The base of a 10 kg bench reader holds its units and closes both ends inside a cover 213 mm wide within; 600 a year. In mm from centreline, front face and bench, its underside at z 10 takes feet (±80,36/335), cover screws M4 (±98.5,60/185/325), pillars M4 (−86,75/352), (70,15), (84,352), an optics box M4 (8,257), (−48,273/343), 4.2 standoffs (±26,83/163), (38.5/90,54.5/185/315.5), an 8 mm drain (−40.4,13.5) and cooling air. In x,z the front passes a door mouth (−89 to 15.5,136 to 171) and switch wiring (81.5,45/83), and takes bezel screws M4 (±95,23), (±85,201) and frame screws 2.9 (−80/6,121/182); the rear takes a 40 mm fan (−25,82), power socket (60,45), upright D-sub (60,78) and M4 transport screw (25.5,140.5), and both hold a 366.5 mm deck by M3 (−70/80,106.5). The cover's lap fills x 105 to 106.5 above z 201.

Floor and both walls come from one 1.5 mm steel sheet, laser-cut, bent twice and powder coated. One flat blank puts every hole in its place in a single cut, and 600 a year don't need a press tool. The sides stay open for assembly, since the deck ties the two walls together at mid height.

The walls are 211 wide, 1 mm clear of the cover on each side, and end at z 213.5. The floor is narrower, 209, to clear the cover's lower bends. The top right corner of each wall is cut back to x 104, 1 mm short of the cover's lap.

Cover and transport screws get 5.4 holes for clinch nuts, as 1.5 mm is too thin for a good M4 thread. Air enters through six 25 x 4 slots near the front of the floor and leaves through six more at the fan, so it crosses the length of the case.

The model, in CadQuery:

```python
"""Chassis."""

import cadquery as cq

M3_FREE = 3.4
M4_FREE = 4.5
CLINCH_HOLE = 5.4


def grid(xs, ys):
    return [(x, y) for x in xs for y in ys]


def pair(middle, span):
    return middle - span / 2, middle + span / 2


WIDTH = 216
TOP = 216
DEPTH = 370
SHEET = 1.5
FOOT_H = 10
COVER_LAP = 15
FLOOR, BACK, FLOOR_W = FOOT_H + SHEET, DEPTH - 0.5, WIDTH - 7
# points on the floor are (x, y), points on the walls are (x, z)
COVER_SCREWS = grid(pair(0, 197), (60, 185, 325))
JACK, PORT, PORT_SPAN = (60, 45), (60, 78), 25
FAN = (-25, 82)
FAN_SPAN = 32
INLET = (0, 40)
VENT_W = 4
FAN_SCREWS = grid(pair(FAN[0], FAN_SPAN), pair(FAN[1], FAN_SPAN))
BUTTON = (81.5, 83)
ROCKER = (81.5, 45)
BEZEL_SCREWS = [(side * x, z) for side in (-1, 1) for x, z in ((95, 23), (85, 201))]
MOUTH_X = (-89, 15.5)
MOUTH_Z = (136, 171)
SURROUND_SCREWS = grid((-80, 6), (121, 182))
NEST_X = -37.5
NEST_W = 86.2
PLATE_W = 85.48
PLATE_X = NEST_X + (PLATE_W - NEST_W) / 2
SHIFT = (-6, 1)
DECK_T = 6
DECK = 109.5
PILLARS = [(-86, 75), (70, 15), (-86, 352), (84, 352)]
WALL_SCREWS = grid((-70, 80), [DECK - DECK_T / 2])
SHIPPING = (25.5, 140.5)
READ_X = PLATE_X + sum(SHIFT) / 2
DRAIN = (READ_X, 13.5)
DRAIN_D = 8
MONO = (0, 335)
BOX_SCREWS = [(MONO[0] + x, MONO[1] + y) for x, y in ((8, -78), (-48, -62), (-48, 8))]
LAMP_Y = 172
LAMP_L = 98
LAMP_SCREWS = grid(pair(0, 52), pair(LAMP_Y - LAMP_L / 2, 80))
BOARD_X = (34, 102)
BOARD_Y = (50, 320)
BOARD_SCREWS = grid((BOARD_X[0] + 4.5, BOARD_X[1] - 12), (BOARD_Y[0] + 4.5, 185, BOARD_Y[1] - 4.5))

# each plane lies on one side of its sheet and looks through it
FLOOR_PLANE = cq.Plane.named("XY", (0, 0, FOOT_H))
FRONT_PLANE = cq.Plane.named("XZ", (0, SHEET, 0))
BACK_PLANE = cq.Plane.named("XZ", (0, BACK, 0))


def block(xs, ys, zs):
    size = [abs(b - a) for a, b in (xs, ys, zs)]
    return cq.Workplane("XY").box(*size, centered=False).translate((min(xs), min(ys), min(zs)))


def holes(plane, points, d):
    return cq.Workplane(plane).pushPoints(points).circle(d / 2).extrude(SHEET)


def vents(plane, middle):
    return (
        cq.Workplane(plane)
        .center(*middle)
        .rarray(1, VENT_W + 2, 1, 6)
        .slot2D(FAN_SPAN - 7, VENT_W)
        .extrude(SHEET)
    )


def window(plane, xs, zs, r):
    """A rounded opening between two x and two z of a wall."""
    return (
        cq.Workplane(plane)
        .center(sum(xs) / 2, sum(zs) / 2)
        .rect(xs[1] - xs[0], zs[1] - zs[0])
        .extrude(SHEET)
        .edges("|Y")
        .fillet(r)
    )


high = TOP - 2.5
sides = pair(0, WIDTH - 5)

# the folded sheet: floor, front and back
outside = block(sides, (0, BACK), (FOOT_H, high)).edges("|X and <Z").fillet(2 * SHEET)
inside = block(sides, (SHEET, BACK - SHEET), (FLOOR, high)).edges("|X and <Z").fillet(SHEET)
chassis = outside.cut(inside).edges("|Y").edges(">Z").chamfer(2)

chassis = chassis.cut(block((FLOOR_W / 2 - 0.5, WIDTH), (0, BACK), (TOP - COVER_LAP - 1, TOP)))
for side in (-1, 1):  # the floor clears the cover's bends
    chassis = chassis.cut(block((side * FLOOR_W / 2, side * WIDTH), (0, BACK), (0, FLOOR + 8)))

chassis = (
    chassis
    .cut(vents(FLOOR_PLANE, INLET))
    .cut(vents(BACK_PLANE, FAN))
    .cut(holes(BACK_PLANE, FAN_SCREWS, M3_FREE))
    .cut(holes(BACK_PLANE, [SHIPPING], CLINCH_HOLE))
    .cut(holes(FLOOR_PLANE, [DRAIN], DRAIN_D + 1))
    .cut(window(FRONT_PLANE, (MOUTH_X[0] - 1, MOUTH_X[1] + 1), (MOUTH_Z[0] - 1, MOUTH_Z[1] + 1), 3))
    .cut(window(FRONT_PLANE, pair(ROCKER[0], 24), (ROCKER[1] - 13, BUTTON[1] + 11), 5))
    .cut(holes(FRONT_PLANE, BEZEL_SCREWS, M4_FREE))
    .cut(holes(FRONT_PLANE, SURROUND_SCREWS, M3_FREE))
    .cut(window(BACK_PLANE, pair(PORT[0], 11), pair(PORT[1], 19.3), 2))  # D-sub 9
    .cut(holes(BACK_PLANE, grid([PORT[0]], pair(PORT[1], PORT_SPAN)), 3.2))
    .cut(holes(BACK_PLANE, [JACK], 8.2))
    .cut(holes(FRONT_PLANE, WALL_SCREWS, M3_FREE))
    .cut(holes(BACK_PLANE, WALL_SCREWS, M3_FREE))
    .cut(holes(FLOOR_PLANE, COVER_SCREWS, CLINCH_HOLE))
    .cut(holes(FLOOR_PLANE, LAMP_SCREWS + BOARD_SCREWS, 4.2))
    .cut(holes(FLOOR_PLANE, PILLARS + BOX_SCREWS, M4_FREE))
)

result = chassis
```
